In a fuel pump, a coil spring pushes a rubber rod seal up against a ledge. Something must spread the spring's force over the seal. Datum: rod axis and the seal's underside.

- Seal above: flange 21.6 mm across, with a sealing ridge on its top at 18.4 mm diameter.
- Spring below: 20 mm outside, 16.8 mm inside, 33 to 52 N. It must stay centred.
- Rod: 5 mm, sliding 7 mm through the middle; it needs guiding here.
- Surrounding bore: 22.6 mm.
- Free depth below the seal, inside the spring: 14 mm.
- Petrol vapour and some oil, -20 to +100 °C.
- Quantity: 20,000 a year.

A flat washer would spread the force but leave the spring free to wander. I press a shallow cup from 0.8 mm DC01 steel and zinc plate it.

The outer ring is flat and 21.6 mm across, 0.5 mm clear of the bore all round. The spring's mean diameter is 18.4 mm, the same as the seal's ridge, so the force passes straight through and barely bends the ring.

The middle is dished 2.2 mm down into the spring. The dish is about 15 mm across at its root, which centres the spring with about 1 mm of play each side.

Its floor has a 5.3 mm hole that guides the 5 mm rod with 0.15 mm clearance all round. Rounded bends let it be drawn in one step.

CAD program (FreeCAD, mm):

```python
"""Seal retainer; z = 0 is the ring's underside, where the spring bears, and the seal's underside lies CUP_T above it."""

import math

import FreeCAD as App
import Part
from FreeCAD import Vector

CUP_T = 0.8
CUP_HOLE = 5.3
SEAL_R = 10.8
CUP_LINE = [(CUP_HOLE / 2, -2.2), (5, -2.2), (7.6, 0), (SEAL_R, 0)]
CUP_RADII = [2.4, 1.6]

(r0, z0), (r1, z1), (r2, z2), (r3, z3) = CUP_LINE
inner, outer = CUP_RADII
slope = math.atan2(z2 - z1, r2 - r1)

# centres of the two bends
ax, az = r1 - inner * math.tan(slope / 2), z1 + inner
bx, bz = r2 + outer * math.tan(slope / 2), z2 - outer

# radii of the bends on the upper face
inner_top = inner - CUP_T
outer_top = outer + CUP_T


def inner_bend(radius):
    """Start, middle and end of the inner bend, from the flat to the slope."""
    return [
        Vector(ax + radius * math.sin(a), 0, az - radius * math.cos(a))
        for a in (0, slope / 2, slope)
    ]


def outer_bend(radius):
    """Start, middle and end of the outer bend, from the slope to the flat."""
    return [
        Vector(bx - radius * math.sin(a), 0, bz + radius * math.cos(a))
        for a in (slope, slope / 2, 0)
    ]


a_low, b_low = inner_bend(inner), outer_bend(outer)
a_top, b_top = inner_bend(inner_top), outer_bend(outer_top)

hole_low, hole_top = Vector(r0, 0, z0), Vector(r0, 0, z0 + CUP_T)
rim_low, rim_top = Vector(r3, 0, z3), Vector(r3, 0, z3 + CUP_T)

profile = [
    Part.LineSegment(hole_low, a_low[0]),
    Part.Arc(*a_low),
    Part.LineSegment(a_low[2], b_low[0]),
    Part.Arc(*b_low),
    Part.LineSegment(b_low[2], rim_low),
    Part.LineSegment(rim_low, rim_top),
    Part.LineSegment(rim_top, b_top[2]),
    Part.Arc(*reversed(b_top)),
    Part.LineSegment(b_top[0], a_top[2]),
    Part.Arc(*reversed(a_top)),
    Part.LineSegment(a_top[0], hole_top),
    Part.LineSegment(hole_top, hole_low),
]

face = Part.Face(Part.Wire([curve.toShape() for curve in profile]))
result = face.revolve(Vector(0, 0, 0), Vector(0, 0, 1), 360)
Part.show(result)
```
